- What it does: forms the seat on which a 150 kg welding robot arm is bolted to its floor stand.
- Datum: the centre of the seat, x forward.
- Above: the arm's milled iron foot, 300 mm square, with a round opening of 278 mm in its middle, which this plate closes against dust. Behind the foot a connector box, 276 mm wide and milled level with it, runs back to x = -240 mm. Four M16 screws at x and y = ±130 mm reach 17 mm below the seat. Two 16 mm dowels at x = 92, y = ±135 mm stand 16 mm deep.
- Below: a square steel column, 250 mm outside, 12 mm wall, corner radius 16 mm, on the same centre. It becomes one piece with this plate.
- The foot must bear all over without rocking, and the arm must return to its place after removal.
- Load: 1,557 N m of tipping when the arm's shoulder drive pulls at its peak.
- Indoors, dusty, with spatter.
- 1,500 a year.

The plate is laser-cut from 20 mm S235 and welded to the column. Welding pulls a plate out of flat, so the seat is ground afterwards, leaving 19.6 mm. Threads and dowel holes are also finished on the welded stand, so that heat can't shift them.

19.6 mm holds the full 17 mm of screw and keeps its tip inside the plate. Tipping puts 1,557 / (0.26 × 2) = 3.0 kN on each of two screws, little for M16. The threads lie 5.7 mm outside the column's rounded corners, so taps can run right through if the outside weld has a leg of no more than 5 mm there. Tipping puts less than 10 MPa on such a weld. The dowel holes run through too, but only 2 mm from the column's sides, where drill and reamer would cut into its outside weld. So that weld is left out for 30 mm beside each dowel hole, centred on x = 92 mm, and ends 7 mm clear of the hole on either hand. The two gaps take 6% of the weld's length, and tipping still puts less than 10 MPa on the rest.

At 330 mm square the plate stands 15 mm proud of the foot at the front and sides and leaves 22 mm of steel outside each dowel hole. At the back the connector box overhangs it by 75 mm. Corners have a 20 mm radius and both faces a 1 mm chamfer, which also helps the paint hold on the edges.

The model, in CadQuery:

```python
"""Top plate. z = 0 is its underside; the seat lies at z = 19.6."""

import cadquery as cq

TOP_T = 19.6
TOP_PLATE = 330
TOP_PLATE_R = 20
PLATE_EDGE = 1
BASE_BOLTS = [(-130, -130), (130, -130), (130, 130), (-130, 130)]  # four M16 threads on a 260 square
BASE_DOWELS = [(92, -135), (92, 135)]
TOP_TAPS = 16
TOP_DOWELS = 16  # the column's outside weld is left out for 30 mm beside each

plate = (
    cq.Workplane("XY")
    .box(TOP_PLATE, TOP_PLATE, TOP_T, centered=(True, True, False))
    .edges("|Z")
    .fillet(TOP_PLATE_R)
    .faces("|Z")
    .edges()
    .chamfer(PLATE_EDGE)
)

# robot bolts
plate = plate.faces(">Z").workplane(origin=(0, 0, TOP_T)).pushPoints(BASE_BOLTS).hole(TOP_TAPS)

# dowels
plate = plate.faces(">Z").workplane(origin=(0, 0, TOP_T)).pushPoints(BASE_DOWELS).hole(TOP_DOWELS)

result = plate
```
